A motor pinion drives a robot reducer from inside this gear. 4,000 a year, running in oil at 5 to 70 °C.

- Pinion: 15 teeth, module 1.5, 20°, shifted by 0.2 modules, tips 26.1 and root 19.35 across, teeth 15 wide and cut 0.04 thinner for backlash. Its axis is 11.02 mm off this gear's.
- Ratio 1.93 to 1. Peak torque on this gear 56 N m.
- It sits in a hub recess 79 H7 across and 6 deep, on eight M5 threads evenly on a 65 circle. Play in the recess adds to the teeth's run-out.
- It must come out of the recess again without being gripped by its teeth.
- No more than 12 mm thick, with no screw head above its face.

With 15 teeth on the pinion, 1.93 to 1 means 29 here. At a working radius of 22.8 mm the peak tooth force is 56 / 0.0228 = 2.5 kN, over 11 mm of face. I use 42CrMo4 turned from tube. The teeth are broached soft and then induction-hardened, because a broach cuts the whole ring in one pass.

The teeth are shifted by 0.6 modules, which sets the mesh at the 11.02 offset. Tips lie on 42.3, and 0.45 mm of room is left over the pinion's root. The gaps end in one full round, which is kinder to the root than two sharp corners.

The outside is ground to 78.99 h6, for 0.01 to 0.06 of play in the H7 recess. This play alone can set the teeth 0.03 off centre, which takes up 2 x 0.03 x tan 26.4° = 0.03 of backlash. The gaps are cut 0.04 wider and the pinion's teeth 0.04 thinner, so 0.05 is left for the run-out of teeth, hub and pinion. Eight M5 heads are sunk 5.5 deep, leaving about 3 mm between their counterbores and the tooth roots. Two M5 threads on the same circle push the gear out of its recess.

The part in CadQuery (millimetres):

```python
"""Internal gear."""

import math
import cadquery as cq

LEAD = 0.5  # chamfer on pilots, bores and handled edges
BREAK = 0.3  # chamfer on small edges and hole mouths
M5_D, M5_CLEAR = 5, 5.5  # clear: clearance hole
PILOT_PLAY = 0.01  # least play of the gear in the hub's recess
M5_BORE_D, M5_BORE_DEPTH = 10, 5.5
GEAR_D, GEAR_T, GEAR_CIRCLE, GEAR_SCREWS, JACK_HOLES = 79, 11, 65, 8, 2
MODULE = 1.5
GEAR_TEETH = 29
PRESSURE_ANGLE = 20
BACKLASH = 0.04
GEAR_SHIFT = 0.6
GEAR_TIP_D = MODULE * (GEAR_TEETH - 2 + 2 * GEAR_SHIFT)
GEAR_FORM_D = MODULE * (GEAR_TEETH + 2 + 2 * GEAR_SHIFT)  # the flanks end here, in a full root radius of a third of the module
FIRST_GAP = 90 + 180 / GEAR_TEETH  # a tooth stands midway between the jacking holes


def polar(radius, angle):
    return radius * math.cos(math.radians(angle)), radius * math.sin(math.radians(angle))


def on_circle(circle, angles):
    """Points on a circle of this diameter."""
    return [polar(circle / 2, angle) for angle in angles]


def evenly(count, first=0):
    """Evenly spaced angles; first is counted in pitches."""
    return [(k + first) * 360 / count for k in range(count)]


GEAR_SCREW_POINTS = on_circle(GEAR_CIRCLE, evenly(GEAR_SCREWS, 0.5))
JACK_POINTS = on_circle(GEAR_CIRCLE, evenly(JACK_HOLES))


def flank_angle(teeth, shift, thicker, d):
    """Half the angle that an involute tooth spans at diameter d; thicker is added at the pitch circle."""
    alpha = math.radians(PRESSURE_ANGLE)
    at_d = math.acos(min(1, MODULE * teeth * math.cos(alpha) / d))
    at_pitch = (math.pi / 2 + 2 * shift * math.tan(alpha) + thicker / MODULE) / teeth
    return math.degrees(at_pitch + math.tan(alpha) - alpha - math.tan(at_d) + at_d)


def gear_opening():
    """The room inside the internal gear: its gaps have the form of external teeth."""
    steps = [GEAR_TIP_D + (GEAR_FORM_D - GEAR_TIP_D) * (k / 5) ** 1.5 for k in range(6)]
    half_angles = [flank_angle(GEAR_TEETH, GEAR_SHIFT, BACKLASH, d) for d in steps]
    pitch = 360 / GEAR_TEETH
    outline = cq.Workplane("XY").moveTo(*polar(GEAR_TIP_D / 2, FIRST_GAP - half_angles[0]))
    for angle in evenly(GEAR_TEETH, FIRST_GAP / pitch):
        rising, falling = (
            [polar(d / 2, angle + side * half) for d, half in zip(steps, half_angles)] for side in (-1, 1)
        )
        following = polar(GEAR_TIP_D / 2, angle + pitch - half_angles[0])
        outline = (
            outline.spline(rising[1:], includeCurrent=True)
            .tangentArcPoint(falling[-1], relative=False)
            .spline(falling[-2::-1], includeCurrent=True)
            .threePointArc(polar(GEAR_TIP_D / 2, angle + pitch / 2), following)
        )
    return outline.close().extrude(GEAR_T)


pilot = GEAR_D - PILOT_PLAY
gear = (
    cq.Workplane("XZ")
    .polyline(
        [
            (0, 0),
            (pilot / 2 - LEAD, 0),
            (pilot / 2, LEAD),
            (pilot / 2, GEAR_T - BREAK),
            (pilot / 2 - BREAK, GEAR_T),
            (GEAR_TIP_D / 2 + BREAK, GEAR_T),
            (GEAR_TIP_D / 2 - BREAK, GEAR_T - 2 * BREAK),
            (0, GEAR_T - 2 * BREAK),
        ]
    )
    .close()
    .revolve(360, (0, 0, 0), (0, 1, 0))
    .cut(gear_opening())
)
gear = (
    gear.faces(">Z")
    .workplane(origin=(0, 0, GEAR_T))
    .pushPoints(GEAR_SCREW_POINTS)
    .cboreHole(M5_CLEAR, M5_BORE_D, M5_BORE_DEPTH)
    .pushPoints(JACK_POINTS)  # jacking threads
    .cskHole(M5_D, M5_D + 2 * BREAK, 90)
)

result = gear
```
